Tools of up to 35 kg are bolted to a robot's last axis through this flange, one on each of 80 robots a year, and builders will change them often. Its outer face must follow ISO 9409-1-63-4-M6: four M6 threads on a 63 mm circle, a 40 mm centring recess and a 6 mm dowel hole on the same circle. Measured inward from that face, the gearbox output ends at 10 mm; it is 62 mm in diameter, has eight M5 threads on a 53 mm circle and a 6 mm dowel that stands out by 4.5 mm at 26 mm radius, 90 degrees from the tool's dowel hole and midway between two threads, while the fixed case round it begins at 13 mm. The drive's peak torque is 137 N m, and a gauge pin 4 mm thick must find the axis's zero from the side.

Two centrings on one axis make this a turned part. C45 rather than aluminium, because the tool's threads are used again and again. The disc is 80 mm in diameter and 12 mm thick.

The back has a recess, 62 mm wide and 2 mm deep, that fits over the output and centres the flange. Its rim ends 1 mm short of the fixed case. In front, the 40 mm recess is 6 mm deep, which leaves a 4 mm web.

Eight M5 heads sink 5.5 mm into the front, so the tool lies flat. At a friction factor of 0.1 and 9.4 kN a screw they hold 8 x 0.1 x 9.4 x 26.5 = 199 N m, above the 137 N m peak.

The output's dowel enters a radial slot, not a round hole. The recess alone then sets the centre and the dowel only the angle, so the two can't fight. A 4 mm hole in the rim takes the gauge pin.

CAD program (FreeCAD, mm):

```python
"""Tool flange."""

import math
import FreeCAD as App
import Part
from FreeCAD import Vector

CLEARANCE = {3: 3.4, 4: 4.5, 5: 5.5, 6: 6.6, 8: 9, 10: 11, 12: 13.5, 14: 15.5, 16: 18}
COUNTERBORE = {3: 6.5, 4: 8, 5: 10, 6: 11, 8: 15, 10: 18, 12: 20, 14: 24}
DRILL_POINT = 140
LEAD_IN = 0.6
PUSH_FIT = 0.02  # the slot's width over the dowel's, so that the flange goes on by hand
SLOT_PLAY = 0.7  # of a dowel along its slot, each way
X, Y, Z = Vector(1, 0, 0), Vector(0, 1, 0), Vector(0, 0, 1)


def polar(radius, angles):
    return [Vector(radius * math.cos(math.radians(a)), radius * math.sin(math.radians(a)), 0) for a in angles]


def spaced(count, start=0):
    return [start + 360 * k / count for k in range(count)]


def section(points, y=0):
    """A face through (x, z) points."""
    spots = [Vector(x, y, z) for x, z in points]
    return Part.Face(Part.makePolygon(spots + spots[:1]))


def hole(d, depth, at, way=Z, blind=False):
    """A cutter that starts 1 mm outside the surface; a blind hole ends in a drill point."""
    cutter = Part.makeCylinder(d / 2, depth + 1, at - way, way)
    if blind:
        point = d / 2 / math.tan(math.radians(DRILL_POINT / 2))
        cutter = cutter.fuse(Part.makeCone(d / 2, 0, point, at + way * depth, way))
    return cutter


def dowel_slot(d, depth, at):
    """A slot for one dowel, along Y, with a lead-in at its mouth."""
    r = (d + PUSH_FIT) / 2
    side = [(r, -depth), (r, -LEAD_IN), (r + LEAD_IN, 0)]
    end = section(side + [(0, 0), (0, -depth)]).revolve(Vector(0, 0, 0), Z, 180)
    middle = section(side + [(-x, z) for x, z in reversed(side)], -SLOT_PLAY).extrude(Y * (2 * SLOT_PLAY))
    far = end.translated(Y * SLOT_PLAY)
    near = far.rotated(Vector(0, 0, 0), Z, 180)
    return middle.multiFuse([far, near]).removeSplitter().translated(at)


WAVE_HUB = 62
WAVE_OUT_SCREWS = polar(26.5, spaced(8, 22.5))
FLANGE_D, FLANGE_T = 80, 12  # ISO 9409-1-63-4-M6
FLANGE_PILOT = (40, 6)
FLANGE_PROFILE = [
    (0, FLANGE_PILOT[1]),
    (FLANGE_PILOT[0] / 2, FLANGE_PILOT[1]),
    (FLANGE_PILOT[0] / 2, LEAD_IN),
    (FLANGE_PILOT[0] / 2 + LEAD_IN, 0),
    (FLANGE_D / 2 - LEAD_IN, 0),
    (FLANGE_D / 2, LEAD_IN),
    (FLANGE_D / 2, FLANGE_T - LEAD_IN),
    (FLANGE_D / 2 - LEAD_IN, FLANGE_T),
    (WAVE_HUB / 2 + LEAD_IN, FLANGE_T),
    (WAVE_HUB / 2, FLANGE_T - LEAD_IN),
    (WAVE_HUB / 2, FLANGE_T - 2),
    (0, FLANGE_T - 2),
]
FLANGE_SCREWS = [hole(CLEARANCE[5], FLANGE_T, p) for p in WAVE_OUT_SCREWS]
FLANGE_COUNTERBORES = [hole(COUNTERBORE[5], 5.5, p) for p in WAVE_OUT_SCREWS]
FLANGE_SLOT = dowel_slot(6, 5, Vector(0, 26, FLANGE_T - 2))
FLANGE_THREADS = [hole(6, FLANGE_T + 1, p) for p in polar(31.5, spaced(4, 45))]
FLANGE_DOWEL = hole(6, 8, Vector(31.5, 0, 0), blind=True)  # the dowel is shut in at both ends
# A reamed hole for a pin of the mastering gauge, which enters only at the axis's zero
FLANGE_ZERO = hole(4, 7, Vector(-FLANGE_D / 2, 0, FLANGE_T / 2), X, blind=True)

flange = section(FLANGE_PROFILE).revolve(Vector(0, 0, 0), Z, 360)
for cutter in FLANGE_SCREWS + FLANGE_COUNTERBORES + FLANGE_THREADS + [FLANGE_DOWEL, FLANGE_ZERO, FLANGE_SLOT]:
    flange = flange.cut(cutter)

result = flange.removeSplitter()
Part.show(result)
```
